- A stand for a 0.42 kg pan-tilt camera inside a robot; the camera looks out through the lid.
- Datum, mm: the point where the camera's pan axis meets its underside, 76 above a level deck. y runs to the rear.
- The underside slopes 20°, low in front. M3 threads in it, measured along the slope: (0, −41), (±39, 22).
- Deck: M3 nuts at (±64, −34) and (±64, 36).
- Beneath: a circuit board 68 wide on the centre line, with leads up to 47 above the deck. Beside it, cable grommets 18 across sit in the deck at (±44.5, −1). Other units begin 73 to either side.
- The lid leaves only 1 round the camera's sides, and panels vary, so the camera must be adjustable fore and aft.
- 100 a year, for indoor use.

The camera has to stand over a circuit board without touching it, so the shelf is a bridge: a sloping top, two side legs and two outward feet. The legs are cut lower in front than behind, and their top edges give the 20° slope with plain straight bends.

The legs are 112 mm apart outside, well clear of the 68 mm board; their inner faces pass the grommets by 1 mm, and the feet end at 70 mm, inside the 73 mm limit. Front and rear stay open for leads. A 64 × 40 mm window in each leg takes out about 10 g.

The load is only 4 N, so 1.5 mm 5052-H32 serves. The part is laser-cut, bent, tumbled and anodised.

The three camera holes are plain 3.4 mm. The adjustment is in the feet: their slots let the shelf slide 2 mm either way, so the camera can be set to suit the lid's opening.

CAD program (build123d, mm):

```python
"""Camera shelf.

The origin is the robot's: the brief's datum lies at (0, -42, 198.1).
The brief's deck is TRAY; DECK_FRONT and DECK_Z belong to the lid.
"""

from collections import namedtuple
from math import acos, degrees, tan
from build123d import *

SIDES = (-1, 1)
SHEET = 1.5
CLEAR = {2: 2.4, 2.5: 2.9, 3: 3.4, 4: 4.5}  # clearance holes
NOSE_Y = -200
DECK_FRONT = -8
BROW_Z = 182
DECK_Z = 252
TRAY_Z = 122
SHELF_X, SHELF_Y, SHELF_SCREWS_Y = 56, (-86, 9), (-76, -6)
CAMERA_S, CAMERA_PROUD = 154, 4
BASE_H = 41
FOOT_T = 2
CAMERA_FEET = [(0, -41), (-39, 22), (39, 22)]


def level(z, up=1):
    return Plane((0, 0, z), x_dir=(1, 0, 0), z_dir=(0, 0, up))


def facing(x, y, z, at):
    """The plane with that normal, at that distance from the origin."""
    return Plane(Vector(x, y, z) * at, z_dir=(x, y, z))


def meet(a, b, c):
    """The point that three planes share."""
    p, q, r = a.z_dir, b.z_dir, c.z_dir
    return (q.cross(r) * p.dot(a.origin) + r.cross(p) * q.dot(b.origin) + p.cross(q) * r.dot(c.origin)) / p.dot(q.cross(r))


def on(plane, u, v, turn=0):
    return plane.location * Pos(u, v) * Rot(0, 0, turn)


TRAY = level(TRAY_Z)
SLOPE = Plane((0, NOSE_Y, BROW_Z), x_dir=(1, 0, 0), z_dir=(0, BROW_Z - DECK_Z, DECK_FRONT - NOSE_Y))
CAMERA = on(SLOPE, 0, CAMERA_S) * Pos(0, 0, CAMERA_PROUD)
SHELF = Plane(CAMERA * Pos(0, 0, -BASE_H - FOOT_T))


def twins(plane, *spots):
    return [on(plane, s * x, y) for x, y in spots for s in SIDES]


SHELF_SEATS = twins(TRAY.offset(SHEET), *((SHELF_X + 8, y) for y in SHELF_SCREWS_Y))
Flat = namedtuple("Flat", "plane corners parent corner_r", defaults=(None, 0))


def bounded(plane, *limits):
    """The corners of the part of a plane that lies within other planes, which are given in turn."""
    return [meet(plane, a, b) for a, b in zip(limits, limits[1:] + limits[:1])]


def folded(t, flats, r=None):
    """Sheet of thickness t, bent with the inside radius r. Each flat is given on one face of the sheet, to its sharp corners; the metal lies behind."""
    r = r or t
    setbacks, bends = [{} for _ in flats], []
    for child, flat in enumerate(flats):
        if flat.parent is not None:
            root = flats[flat.parent].plane
            angle = acos(root.z_dir.dot(flat.plane.z_dir))
            inward = sum(root.to_local_coords(p).Z for p in flat.corners) < 0
            edges = []
            for k, other in ((flat.parent, flat.plane), (child, root)):
                near = [abs(other.to_local_coords(p).Z) < 1e-4 for p in flats[k].corners]
                edges.append(next(i for i in range(len(near)) if near[i - 1] and near[i]))
                setbacks[k][edges[-1]] = (r + t * inward) * tan(angle / 2)
            bends.append((flat.parent, child, edges, angle, inward))
    outlines = []
    for flat, back in zip(flats, setbacks):
        p, normal = flat.corners, flat.plane.z_dir
        hand = 1 if sum(p[i - 1].cross(p[i]).dot(normal) for i in range(len(p))) > 0 else -1
        outlines.append(bounded(flat.plane, *(Plane(p[i], z_dir=normal.cross(p[i] - p[i - 1]) * hand).offset(back.get(i, 0)) for i in range(len(p)))))
    solids = []
    for flat, outline, back in zip(flats, outlines, setbacks):
        face = Face(Wire.make_polygon(outline))
        free = [p for i, p in enumerate(outline) if i not in back and (i + 1) % len(outline) not in back]
        if flat.corner_r and free:
            face = face.fillet_2d(flat.corner_r, [v for v in face.vertices() if any((Vector(v) - p).length < 1e-4 for p in free)])
        solids.append(Solid.extrude(face, flat.plane.z_dir * -t))
    for parent, child, (i, j), angle, inward in bends:
        normal = flats[parent].plane.z_dir
        along = normal.cross(flats[child].plane.z_dir).normalized()
        start = outlines[parent][i]
        spans = [sorted((outlines[k][e + n] - start).dot(along) for n in (-1, 0)) for k, e in ((parent, i), (child, j))]
        a, b = start + along * max(s[0] for s in spans), start + along * min(s[1] for s in spans)
        section = Face(Wire.make_polygon([a, b, b - normal * t, a - normal * t]))
        solids.append(Solid.revolve(section, degrees(angle), Axis(a + normal * (-r - t if inward else r), along)))
    return solids[0].fuse(*solids[1:])


def pierce(seats, d, reach=5):
    with Locations(*seats):
        Cylinder(d / 2, 2 * reach, mode=Mode.SUBTRACT)


feet, (front, rear) = TRAY.offset(SHEET), (facing(0, 1, 0, y) for y in SHELF_Y)
legs = {s: facing(s, 0, 0, SHELF_X) for s in SIDES}
flats = [Flat(SHELF, bounded(SHELF, front, legs[1], rear, legs[-1]))]
for s in SIDES:
    flats += [Flat(legs[s], bounded(legs[s], SHELF, front, feet, rear), 0), Flat(feet, bounded(feet, legs[s], front, facing(s, 0, 0, SHELF_X + 14), rear), len(flats), 3)]
with BuildPart() as shelf:
    add(folded(SHEET, flats))
    with BuildSketch(Plane.YZ):
        with Locations((sum(SHELF_Y) / 2, TRAY_Z + 33)):
            RectangleRounded(64, 40, 8)
    extrude(amount=SHELF_X, both=True, mode=Mode.SUBTRACT)
    pierce([on(SHELF, *at) for at in CAMERA_FEET], CLEAR[3])
    with BuildSketch(*map(Plane, SHELF_SEATS)):  # the camera is set to the lid's opening
        SlotCenterToCenter(4, CLEAR[3], rotation=90)
    extrude(amount=-SHEET, mode=Mode.SUBTRACT)

result = shelf.part
```
